The head tops a motorcycle shock, joining frame bolt, damper tube and side reservoir. Heights are from its lower mouth. The tube enters with M54 × 1.5 thread to 14 mm, then a 50.9 mm nose ending at 24, sealed by a 51 × 2 O-ring. The bolt axis is at 65, in a 26 × 9 mm spherical bearing between snap rings, with a 27 mm O-ring pushed in from each side. Bottomed, the rod's tip reaches 42.5 within 4.5 mm radius, its nut 34.7 within 8.5. The reservoir's axis is 80 mm sideways, its top at 22; an M24 × 1 valve rises through its 28 mm neck. Above, an M7 × 0.5 needle with a 5 mm stem leads to a knob at 41.1 (40.6 with the needle shut), with a 5 mm click ball 7 mm off its axis. Oil must cross over and be filled from outside. Expect 15 kN, 75 bar, mud and 400 a year.

At 400 a year a forging die is hard to pay back, and every bore would still need machining, so I mill the head from 6061 billet and anodise it.

The tube butts on a step at 24 mm, which takes the landing load off the thread. Above the chamber, a 20 mm well rises to 41 mm and ends in a cone. It clears the rod's tip by about 1.5 mm and leaves 5 mm under the bearing.

The lug is 18 mm wide with 17 mm radius. Its crown is only 4 mm thick, but a landing presses the bearing down, away from it, at 15,000 / (26 × 9) = 64 MPa. Both mouths have 20° lead-ins with rounded edges, so the 27 mm O-rings aren't cut.

A half-round bridge carries the reservoir. One straight 6.5 mm hole, drilled from the outer end and plugged, takes the oil across. An M5 port at the back serves for filling.

The part in CadQuery (millimetres):

```python
"""Head."""

from math import radians, sqrt, tan
import cadquery as cq

LOWER_EYE_Z, EYE_SPACING = 22, 450
UPPER_EYE_Z = LOWER_EYE_Z + EYE_SPACING
BORE = 46
SLIP = 0.1
BODY_THREAD = (54, 1.5)
VALVE_THREAD = (24, 1)
NEEDLE_THREAD = (7, 0.5)
PLUG_THREAD = (8, 1)
PLUG_TAP = 10.5
GLAND = {1: (0.8, 1.5), 1.5: (1.2, 2), 2: (1.6, 2.65), 2.5: (2, 3.15)}  # O-ring cord: depth and width of its groove
BEARING_SEAT = 25.97
OUTER_W = 9
EYE_GROOVE = 26.8
EYE_SLOT = 1.3
EYE_LEAD_L, EYE_LEAD_ANGLE, EYE_LEAD_R = 1.2, 20, 0.5  # lead-ins for the upper eye's O-rings, with rounded edges
EYE_MOUTH = BEARING_SEAT + 2 * EYE_LEAD_L * tan(radians(EYE_LEAD_ANGLE))
EYE_D = 44
CAP_Z, CAP_H, TUBE_L = 237, 6, 188
TUBE_NOSE_D = 51
TUBE_Z = CAP_Z + CAP_H
HEAD_Z, HEAD_D, HEAD_H, SHOULDER_R, SKIRT_D, SKIRT_H, SKIRT_R = 407, 62, 46.5, 8, 60, 8, 2
LUG_R, LUG_W, LUG_EDGE, LUG_FILLET = 17, 18, 2, 4
BRIDGE_AT, BRIDGE_W, BRIDGE_H, BRIDGE_FILLET, ARM_R, FLARE_FROM, FLARE_TO = 22, 26, 16, 3.5, 12.5, 50, 38
OFFSET, DOME_D, DOME_WALL, DOME_TOP_D, DOME_H, DOME_BLEND, ARM_BLEND = 80, 32, 11, 20, 18, 5, 4
HEAD_THREAD_L, RELIEF, HEAD_GROOVE, CHAMBER_TOP = 14, 3, 19, 33.5
WELL_D, WELL_TOP = 20, 41  # a well in the chamber's roof clears jet and piston nut, even with the bump stop worn away
PASSAGE_D, PASSAGE_AT, FEED_D, FEED_X = 6.5, 28.5, 5, 7.5
NECK_D, NECK_END, CAVITY_TAP, CAVITY_TOP, NEEDLE_TAP, STEM_LAND, STEM_BORE = 28, 1, 10, 18.5, 29, 32, 5
FILL_THREAD, FILL_AT, FILL_Y, FILL_SPOT, FILL_GLAND = (5, 0.8), 30, 30, 11, 7.5  # oil fill and bleed port at the back
EYE_AT = UPPER_EYE_Z - HEAD_Z
TUBE_SEAT = TUBE_Z + TUBE_L - HEAD_Z
DOME_TOP = BRIDGE_AT + DOME_H
FLARE_R = sqrt((BRIDGE_W / 2) ** 2 + BRIDGE_H**2) + 0.2
COMPRESSION_CLICKS = (5, 5, 10)
KNOB_CLICK_R = 7
CLICK_D = 3.2
BALL_D = 5
KNOB_GAP = 0.6
DETENT_SPRING = (4.8, 0.6, 5, 7, 9.5)  # outside, wire, active coils, fitted and free length
KNOB_IN = COMPRESSION_CLICKS[1] / COMPRESSION_CLICKS[0] * NEEDLE_THREAD[1]
KNOB_Z = HEAD_Z + DOME_TOP + KNOB_IN + KNOB_GAP
BALL_SINK = sqrt(BALL_D**2 - CLICK_D**2) / 2
BALL_NEST = sqrt(BALL_D**2 - (DETENT_SPRING[0] - 2 * DETENT_SPRING[1]) ** 2) / 2
DETENT_L = BALL_SINK + BALL_NEST + DETENT_SPRING[3]


def turned(*corners):
    """A solid of revolution about Z. Each corner of its half section is (diameter, z)."""
    points = [(d / 2, z) for d, z in corners]
    return cq.Workplane("XZ").polyline(points).close().revolve(360, (0, 0, 0), (0, 1, 0))


def band(inner, outer, z, width):
    return turned((inner, z), (outer, z), (outer, z + width), (inner, z + width))


def bore(d, at, along, depth):
    return cq.Workplane(cq.Plane(origin=at, normal=along)).circle(d / 2).extrude(depth)


def make_bridge():
    """The arm to the reservoir, about the axis of its dome: half round, flaring into a flat-sided root."""
    profile = (
        cq.Sketch()
        .polygon([(0, -DOME_H), (0, DOME_H), (-DOME_TOP_D / 2, DOME_H), (-DOME_D / 2, DOME_WALL), (-DOME_D / 2, -DOME_H), (0, -DOME_H)])
        .vertices(cq.selectors.NearestToPointSelector((-DOME_D / 2, DOME_WALL, 0)))
        .fillet(DOME_BLEND)
        .reset()
    )
    dome = cq.Workplane("XZ").placeSketch(profile).revolve(360, (0, 0, 0), (0, 1, 0))
    arm = (
        cq.Workplane("XZ")
        .moveTo(0, 0)
        .lineTo(0, -ARM_R)
        .lineTo(OFFSET - FLARE_FROM, -ARM_R)
        .tangentArcPoint((OFFSET - FLARE_TO, -FLARE_R), relative=False)
        .lineTo(OFFSET, -FLARE_R)
        .lineTo(OFFSET, 0)
        .close()
        .revolve(360, (0, 0, 0), (1, 0, 0))
    )
    flats = (
        cq.Workplane("YZ", origin=(OFFSET - FLARE_FROM, 0, 0))
        .circle(2 * FLARE_R)
        .rect(BRIDGE_W, 2 * BRIDGE_H)
        .extrude(OFFSET)
    )
    upper_half = cq.Workplane("XY").box(4 * OFFSET, 2 * OFFSET, OFFSET, centered=(True, True, False))
    return dome.union(arm).edges("%BSPLINE").fillet(ARM_BLEND).cut(flats).intersect(upper_half)


head = (
    turned((0, 0), (SKIRT_D, 0), (HEAD_D, SKIRT_H), (HEAD_D, HEAD_H), (0, HEAD_H))
    .faces(">Z").edges().fillet(SHOULDER_R)
    .faces("<Z").edges().fillet(SKIRT_R)
)
head = head.union(make_bridge().translate((-OFFSET, 0, BRIDGE_AT)))
root_x = -sqrt((HEAD_D / 2) ** 2 - (BRIDGE_W / 2) ** 2)
head = (
    head.edges("|Z")
    .edges(cq.selectors.BoxSelector((root_x - 0.5, -BRIDGE_W, BRIDGE_AT), (root_x + 0.5, BRIDGE_W, DOME_TOP)))
    .fillet(BRIDGE_FILLET)
)

lug = (
    cq.Workplane("XZ")
    .moveTo(-LUG_R, HEAD_H)
    .lineTo(LUG_R, HEAD_H)
    .lineTo(LUG_R, EYE_AT)
    .threePointArc((0, EYE_AT + LUG_R), (-LUG_R, EYE_AT))
    .close()
    .extrude(LUG_W / 2, both=True)
    .faces(">Y or <Y").edges("not <Z").fillet(LUG_EDGE)
)
head = (
    head.union(lug)
    .edges(cq.selectors.BoxSelector(
        (-LUG_R - 1, -LUG_W / 2 - 1, HEAD_H - 0.5), (LUG_R + 1, LUG_W / 2 + 1, HEAD_H + 0.5), boundingbox=True))
    .fillet(LUG_FILLET)
)

head = head.cut(bore(BEARING_SEAT, (0, -EYE_D / 2, EYE_AT), (0, 1, 0), EYE_D))
for side in (1, -1):
    head = head.cut(bore(EYE_GROOVE, (0, side * OUTER_W / 2, EYE_AT), (0, side, 0), EYE_SLOT))
    lead = cq.Solid.makeCone(
        BEARING_SEAT / 2, EYE_MOUTH / 2, EYE_LEAD_L,
        cq.Vector(0, side * (LUG_W / 2 - EYE_LEAD_L), EYE_AT), cq.Vector(0, side, 0))
    head = head.cut(cq.Workplane(obj=lead))
head = (
    head.edges("%CIRCLE")
    .filter(lambda e: abs(e.Center().z - EYE_AT) < 0.01 and abs(e.Center().y) > LUG_W / 2 - EYE_LEAD_L - 0.01)
    .fillet(EYE_LEAD_R)
)

# Seat of the body tube and the oil chamber above it
d, thread_end = BODY_THREAD[0], HEAD_THREAD_L + RELIEF
head = (
    head.cut(turned(
        (0, 0), (d, 0), (d, thread_end), (TUBE_NOSE_D + 2 * 0.8, thread_end), (TUBE_NOSE_D, thread_end + 0.8),
        (TUBE_NOSE_D, TUBE_SEAT), (BORE, TUBE_SEAT), (BORE, CHAMBER_TOP), (WELL_D, CHAMBER_TOP), (WELL_D, WELL_TOP),
        (0, WELL_TOP + 0.3 * WELL_D)))
    .cut(band(BORE, d + 0.4, HEAD_THREAD_L, RELIEF))
    .cut(band(BORE, TUBE_NOSE_D + 2 * GLAND[2][0], HEAD_GROOVE, GLAND[2][1]))
)

# Neck for the reservoir, room for the compression valve, oil passage
neck_d = NECK_D - SLIP
neck = turned((0, NECK_END), (neck_d - 2, NECK_END), (neck_d, NECK_END + 1), (neck_d, BRIDGE_AT), (0, BRIDGE_AT))
core = NEEDLE_THREAD[0] - NEEDLE_THREAD[1]
stem = turned((0, 0), (core, 0), (core, STEM_LAND), (STEM_BORE, STEM_LAND + 0.3 * (core - STEM_BORE)), (STEM_BORE, DOME_TOP), (0, DOME_TOP))
head = (
    head.union(neck.translate((-OFFSET, 0, 0)))
    .cut(bore(VALVE_THREAD[0], (-OFFSET, 0, NECK_END), (0, 0, 1), CAVITY_TAP))
    .cut(bore(VALVE_THREAD[0] - VALVE_THREAD[1], (-OFFSET, 0, 0), (0, 0, 1), CAVITY_TOP))
    .cut(bore(NEEDLE_THREAD[0], (-OFFSET, 0, 0), (0, 0, 1), NEEDLE_TAP))
    .cut(stem.translate((-OFFSET, 0, 0)))
    .cut(bore(FEED_D, (FEED_X - OFFSET, 0, CAVITY_TOP), (0, 0, 1), PASSAGE_AT - CAVITY_TOP))
    .cut(bore(BALL_D + SLIP, (-OFFSET, KNOB_CLICK_R, KNOB_Z - HEAD_Z), (0, 0, -1), DETENT_L))
    .cut(bore(PASSAGE_D, (0, 0, PASSAGE_AT), (-1, 0, 0), OFFSET + DOME_D))
    .cut(bore(PLUG_THREAD[0], (-OFFSET - DOME_D / 2, 0, PASSAGE_AT), (1, 0, 0), PLUG_TAP))
)

# Fill port: spot face, O-ring seat and thread
for hole, start in ((FILL_SPOT, FILL_Y), (FILL_GLAND, FILL_Y - GLAND[1][0]), (FILL_THREAD[0], 0)):
    head = head.cut(bore(hole, (0, start, FILL_AT), (0, 1, 0), HEAD_D))

result = head
```
